On the front of each primary coil of a transformer, five connection blades are welded to bared turns, and an insulating pad must keep blades and welding arc off the other turns, which follow at 5.8 mm pitch, 3 V from one to the next; 3,000 pads are needed a year. The coil's flat front is 70 mm wide and 210 mm high, and from its centre, seen from the front, the bared turns, 20 x 5.3 mm and raised 2 mm, lie 18 mm right at heights of -66, -8 and 50 mm and 18 mm left at -37 and 21 mm. Each blade's foot, 20 mm wide, reaches 26 mm up from its turn's middle and is banded down hard, and up to two sleeved cables are taped across at -77 and -93 mm.

A blade's foot covers four turns besides its own. If it touched them through damaged covering it would short up to 4 x 3 = 12 V of winding, so something solid has to lie between.

Mica sheet stands the heat of the arc and does not give under the bands. A steel-rule die cuts it, windows included.

The pad is 2 mm thick, equal to the rise of the bared turns. Their faces therefore come flush with the pad but for the 0.13 mm mica tape under it, and each foot lies flat on the pad, that far off its turn.

It covers the coil's whole flat front, 70 x 210 mm. Wider, it would have to bend round the coil's corners. The full height also backs the two cables near the bottom.

The five 24 x 7 mm windows leave 2 mm at each end of a bared turn and 0.85 mm above and below it. That play lets one pad pass over all five turns, but the pad alone would bare too much: covering fills the 5.8 - 5.3 = 0.5 mm between the turns' metal, 0.25 mm on each, so each window would leave 0.85 - 0.25 = 0.6 mm of both next turns open. The lower one lies right beside the welding arc, which could burn its covering and short a turn. Smaller windows are no cure: to hide the next turns they could leave only 0.25 mm of play, too little for five wound turns spread over 116 mm. Before the pad is laid on, strips of mica tape, 0.13 mm thick and 30 mm long, are therefore stuck over the turns next to each bared one, their edges tucked under it; being 1.8 mm thick and raised 2 mm, it leaves 0.2 mm for them. The pad then sits 0.13 mm higher, a gap that the weld bridges. The strips belong to the coil, so the model below shows the pad alone. Alternating right and left keeps a 12 mm web down the middle and 5 mm at the edges.

The part in build123d (millimetres):

```python
"""Tap pad. Backs the taps' feet, and keeps them and the welding arc off the other turns."""

from build123d import *

TAP_TURNS = (210, 205, 200, 195, 190)  # from the lowest tap up, for 630 to 570 V
LEG_W = 70
WINDING_H = 210
TAP_X, TAP_Z, TAP_STEP = 18, -66, 29  # five turns apart in the outer layer, right and left in turn
TAP_SPOTS = [((-1) ** i * TAP_X, TAP_Z + i * TAP_STEP) for i in range(len(TAP_TURNS))]
TAP_RISE, TAP_WINDOW = 2, (24, 7)  # a tapped turn is raised through a window of the mica pad

with BuildPart() as pad:
    with BuildSketch():
        Rectangle(LEG_W, WINDING_H)
        with Locations(TAP_SPOTS):
            Rectangle(*TAP_WINDOW, mode=Mode.SUBTRACT)  # mica tape on the coil covers the next turns here
    extrude(amount=TAP_RISE)

result = pad.part
```
